- One sheet of the stator core in a 12-coil, 8-pole servo motor; 110 are stacked and welded per motor, 2,200,000 a year.
- Datum: the shaft's axis, angles from +x.
- Inside it turns a 42 mm rotor, with an air gap of 0.5 mm.
- Each tooth, at 0°, 30°, 60° and so on, carries 100 turns of 0.475 mm wire. Each slot thus holds 200 wires and a 0.25 mm paper liner, whose edges fold into the slot's mouth.
- Four steel tubes, 7 mm across, are welded along the core at (±21.5, ±35) mm.
- The end insulators have three pegs, 2 mm across, at radius 34 mm and 30°, 150° and 270°.
- The body round the core is 80 mm across flats, with its four corners cut back to 39.48 mm from the axis, and needs 1.5 mm of cover.
- The field alternates at up to 300 Hz.

At 300 Hz a solid core would overheat from eddy currents, so the core is built of 0.5 mm electrical steel. Over two million sheets a year pay for a progressive die.

The bore is 43 mm, for the air gap, and the outside 76 mm, which leaves 2 mm of cover at the flats but 1.48 mm at the cut-back corners, 0.02 mm too little. The outside must come down to 75.9 mm, which leaves 1.53 mm there. The teeth are parallel and 6 mm wide, so the coils lie straight against them. Each slot has about 89 mm², of which 200 wires fill 35 mm², or 40%; the rest is for liner, winding room and resin. The 2.4 mm mouth leaves 1.9 mm between the liner's edges for the wire.

Behind a slot the rim is at least 3.8 mm thick. It carries half a tooth's flux, so 3 mm would match the tooth. The rim has four shallow grooves that seat the tubes, and two more, 1 mm deep, for weld seams. The three peg holes are 2.1 mm and lie behind teeth, where the rim is thickest.

CAD program (CadQuery, mm):

```python
"""Lamination."""

from math import cos, radians, sin
import cadquery as cq

CORNERS = ((1, 1), (-1, 1), (-1, -1), (1, -1))
TIE_X = 21.5
TIE_Y = 35
TIES = [(sx * TIE_X, sy * TIE_Y) for sx, sy in CORNERS]
TUBE_D = 7
SLOTS = 12
CORE_D = 76
BORE_D = 43
SHEET_T = 0.5
TOOTH_W, SLOT_IN, SLOT_OUT, SLOT_MOUTH, SEAM_R, SEAM_DEPTH = 6, 23.2, 33, 2.4, 5, 1
PEG_R = 34
PEG_D = 2
PEG_ANGLE = 30
PEG_PLAY = 0.1


def slot_outline():
    """One slot about +y, between two parallel teeth."""
    turn = radians(180 / SLOTS)
    tooth = [(TOOTH_W / 2, SLOT_IN), (TOOTH_W / 2, SLOT_OUT)]
    left = [(x * cos(turn) - y * sin(turn), x * sin(turn) + y * cos(turn)) for x, y in tooth]
    return [(0, SLOT_IN / cos(turn)), *[(-x, y) for x, y in left], (0, SLOT_OUT / cos(turn)), *left[::-1]]


def slot_mouth():
    """The slot's opening, from just inside the bore."""
    start = BORE_D / 2 - 1
    return (
        cq.Workplane("XY", origin=(0, start, 0))
        .box(SLOT_MOUTH, SLOT_IN + 2 - start, SHEET_T, centered=(True, False, False))
    )


def core():
    """The core, with four grooves for the spacer tubes and two for further weld seams."""
    return (
        cq.Workplane("XY")
        .circle(CORE_D / 2)
        .circle(BORE_D / 2)
        .extrude(SHEET_T)
        .pushPoints(TIES)
        .circle(TUBE_D / 2)
        .cutBlind(SHEET_T)
        .polarArray(CORE_D / 2 + SEAM_R - SEAM_DEPTH, 0, 360, 2)
        .circle(SEAM_R)
        .cutBlind(SHEET_T)
    )


slot = cq.Workplane("XY").polyline(slot_outline()).close().extrude(SHEET_T).union(slot_mouth())

sheet = core()
for k in range(SLOTS):
    sheet = sheet.cut(slot.rotate((0, 0, 0), (0, 0, 1), (k + 0.5) * 360 / SLOTS))

pegs = (
    cq.Workplane("XY")
    .polarArray(PEG_R, PEG_ANGLE, 360, 3)
    .circle((PEG_D + PEG_PLAY) / 2)
    .extrude(SHEET_T)
)

result = sheet.cut(pegs)
```
